Two equal plates, 126 mm apart, form the frame of a robot's welding gun; design one. x runs from the tool flange, z across, both from the flange's centre.

Everything between the plates hangs on them:
- mount, end at x = 150 to 180: M10 at x = 165, z = -145, -65, 5, 70; 10 mm dowels at z = -123, 40
- transformer: M10 at x = 258, 362; z = 8, -180
- water distributor: M10 at x = 555, 625; z = -352
- fixed arm: M12 at x = 652, 707, 817, 872; z = -14
- lever's pivot: 25 mm pin at (853, -208)
- actuator's trunnion, 25 mm, at (447, -345)

In a weld the pivot pushes one plate with 7.5 kN toward -z, the trunnion with 3.9 kN the other way, and the fixed arm's end bolts with up to 8 kN each. End before x = 905, where panels enter. Heavy weld current flows alongside; spatter and water around. Weight counts against the payload. 600 a year.

The forces lie in the plate's own plane, so a flat plate is the right frame, and the weight should go wherever no force runs. I take 15 mm aluminium 6061-T6. It has a third of steel's weight, and weld current does not magnetise it. The pivot pin presses on its hole with 7,500 / (25 x 15) = 20 MPa, which needs no bush, since the lever turns on the pin. The actuator's trunnion does need one: it swings in the plate itself, by about 3 degrees when the gun opens fully, and steel wears bare aluminium. So its bore is 28 H7, with a PTFE-lined bush 25 x 28 x 15 pressed in.

The outline joins the mount, the trunnion and the pivot, and ends at x = 895. Five windows with 10 mm corners and two round openings lighten it between these points. The top edge runs straight at z = 95 from the mount to x = 510. A peak up to z = 195 there, even with a window in it, would join nothing and cost 0.4 kg more a plate. Two more holes, at (770, -325) and (272, -362), take posts that keep the plates apart at their free lower edge.

The laser cuts outline and windows. The bores that place things, the pivot's, the trunnion's and two for the dowels, are reamed in a jig, the dowel holes together with the mount. Screw holes are plain clearance holes. One drawing serves both sides, since every hole goes straight through.

The part in build123d (millimetres):

```python
"""Gun side plate, drawn flat: y here is the brief's z, and the thickness runs along z from 0."""

from functools import cache
from typing import NamedTuple
from build123d import *

PX = (1, 0, 0)
PY = (0, 1, 0)
PZ = (0, 0, 1)
NZ = (0, 0, -1)
PITCH = {3: 0.5, 4: 0.7, 5: 0.8, 6: 1, 8: 1.25, 10: 1.5, 12: 1.75, 16: 2, 20: 2.5, 24: 3}
PORT_PITCH = {10: 1, 12: 1.5, 18: 1.5}


class Holes(NamedTuple):
    """Like holes that enter a face. kind: drill, ream, tap (blind) or tap through; sink: a counterbore's diameter and depth; point: the drill's cone is drawn;
    fine: the thread is a port's."""
    face: Plane
    spots: list
    d: float
    depth: float
    kind: str = "drill"
    sink: tuple = ()
    point: bool = False
    fine: bool = False

    @property
    def pitch(self):
        return (PORT_PITCH if self.fine else PITCH)[self.d]


class Seat(NamedTuple):
    """A round machined floor, cleared to a height above it. inner: the opening that is there before; fit: its wall locates a part, and has a lead-in."""
    face: Plane
    d: float
    height: float
    inner: float = 0
    fit: bool = False
    spots: tuple = ((0, 0),)


class Pad(NamedTuple):
    """An oblong machined floor with round corners, cleared to a height above it."""
    face: Plane
    length: float
    width: float
    height: float
    corner: float = 11
    spots: tuple = ((0, 0),)


def facing(way, x=0.0, y=0.0, z=0.0):
    """The face through a point that looks one way."""
    return Plane((x, y, z), x_dir=PY if abs(way[0]) > 1e-9 else PX, z_dir=way)


def row(count, pitch, v=0.0, middle=0.0):
    return [(middle + (k - (count - 1) / 2) * pitch, v) for k in range(count)]


def four(u, v):
    return [(u, v), (-u, v), (-u, -v), (u, -v)]


CLEAR = {3: 3.4, 5: 5.5, 6: 6.6, 8: 9, 10: 11, 12: 13.5, 16: 17.5, 20: 22, 24: 25}
LEAD_IN = 0.8
GUN_PLATE = 15
GUN_PIVOT = (853, -208)
TRUNNION = (447, -345)
TRUNNION_BUSH = (28, 25, GUN_PLATE)  # PTFE-lined, pressed into a bore H7: outside, bore and length
GUN_DOWEL = (10, 30)
MOUNT_X = 150
MOUNT_THICKNESS = 30
MOUNT_SCREW_Z = (-145, -65, 5, 70)
MOUNT_PIN_Z = (-123, 40)
PLATE_PINS = [(MOUNT_X + MOUNT_THICKNESS / 2, z) for z in MOUNT_PIN_Z]
SIDE_PLATE = [(MOUNT_X, 95), (510, 95), (745, 35), (895, 35), (895, -330), (655, -380), (243, -392), (240, -200), (MOUNT_X, -170)]
PLATE_WINDOWS = [[(305, -110), (378, -110), (378, -16), (305, -16)], [(290, -305), (370, -305), (370, -220), (290, -220)],
                 [(485, -300), (612, -300), (612, -205), (485, -205)], [(650, -240), (737, -240), (737, -62), (650, -62)], [(775, -160), (820, -160), (820, -70), (775, -70)]]
PLATE_EYES = [((500, -120), 62), ((587, -32), 38)]
TRANSFORMER_SPOTS, POST_SPOTS, ARM_BOLT_SPOTS = [(258, 8), (258, -180), (362, 8), (362, -180)], [(770, -325), (272, -362)], [(x, -14) for x in (652, 707, 817, 872)]
DISTRIBUTOR_FACE = facing(NZ, 590, 0, -378)
DISTRIBUTOR_SPOTS = row(2, 70, DISTRIBUTOR_FACE.origin.Z + 26, DISTRIBUTOR_FACE.origin.X)
SIDE_PLATE_CUTS = [Holes(facing(PZ, z=GUN_PLATE), [(MOUNT_X + MOUNT_THICKNESS / 2, z) for z in MOUNT_SCREW_Z] + TRANSFORMER_SPOTS + POST_SPOTS + DISTRIBUTOR_SPOTS, CLEAR[10], GUN_PLATE + 1),
                   Holes(facing(PZ, z=GUN_PLATE), ARM_BOLT_SPOTS, 12.5, GUN_PLATE + 1), Holes(facing(PZ, z=GUN_PLATE), [GUN_PIVOT], 25, GUN_PLATE + 1, "ream"),
                   Holes(facing(PZ, z=GUN_PLATE), [TRUNNION], TRUNNION_BUSH[0], GUN_PLATE + 1, "ream"),
                   Holes(facing(PZ, z=GUN_PLATE), PLATE_PINS, GUN_DOWEL[0] + 0.03, GUN_PLATE + 1, "ream")]


def rounded_outline(corners, radius, face=Plane.XY):
    with BuildSketch(face, mode=Mode.PRIVATE) as outline:
        turn = sum(a[0] * b[1] - a[1] * b[0] for a, b in zip(corners, corners[1:] + corners[:1]))
        Polygon(*(corners if turn > 0 else corners[::-1]), align=None)
        if radius:
            fillet(outline.vertices(), radius)
    return outline.sketch


def oblong(face, length, width, radius):
    return rounded_outline(four(length / 2, width / 2), radius, face)


def spin(profile, face=Plane.XY, radius=0, mode=Mode.ADD):
    """Revolves (radius, height) corners about a face's normal; corners off the axis may be rounded."""
    with BuildSketch(Plane(face.origin, face.x_dir, -face.y_dir), mode=Mode.PRIVATE) as half:
        Polygon(*profile, align=None)
        if radius:
            fillet([v for v in half.vertices() if v.X > 0.01], radius)
    revolve(half.sketch.faces(), Axis(face.origin, face.z_dir), mode=mode)


@cache
def turned_form(*profile):
    with BuildPart(mode=Mode.PRIVATE) as form:
        spin(profile)
    return form.part


def machine(cuts):
    """Takes seats, pads and holes off the piece that is being built."""
    for cut in cuts:
        if isinstance(cut, Pad):
            floors = [oblong(cut.face.shift_origin(cut.face.from_local_coords(spot)), cut.length, cut.width, cut.corner).face() for spot in cut.spots]
            extrude(floors, cut.height, mode=Mode.SUBTRACT)
            continue
        r = cut.d / 2
        if isinstance(cut, Seat):
            mouth = [(r, cut.height - LEAD_IN), (r + LEAD_IN, cut.height)] if cut.fit else [(r, cut.height)]
            profile = [(0, 0), (r, 0), *mouth, (0, cut.height)]
        else:
            mouth = [(r, -cut.sink[1]), (cut.sink[0] / 2, -cut.sink[1]), (cut.sink[0] / 2, 0)] if cut.sink else [(r, 0)]
            floor = [(0, -cut.depth - 0.6 * r * cut.point)]
            if cut.kind == "tap":
                core, deep = r - cut.pitch / 2, cut.depth + 2 * cut.pitch
                floor = [(0, -deep), (core, -deep), (core, -cut.depth)]
            profile = [*floor, (r, -cut.depth), *mouth, (0, 0)]
        form = turned_form(*profile)
        with Locations(cut.face), Locations(*cut.spots):
            add(form, mode=Mode.SUBTRACT)


with BuildPart() as side:
    with BuildSketch():
        add(rounded_outline(SIDE_PLATE, 12))
        for window in PLATE_WINDOWS:
            add(rounded_outline(window, 10), mode=Mode.SUBTRACT)
        for centre, diameter in PLATE_EYES:
            with Locations(centre):
                Circle(diameter / 2, mode=Mode.SUBTRACT)
    extrude(amount=GUN_PLATE)
    machine(SIDE_PLATE_CUTS)

result = side.part
```
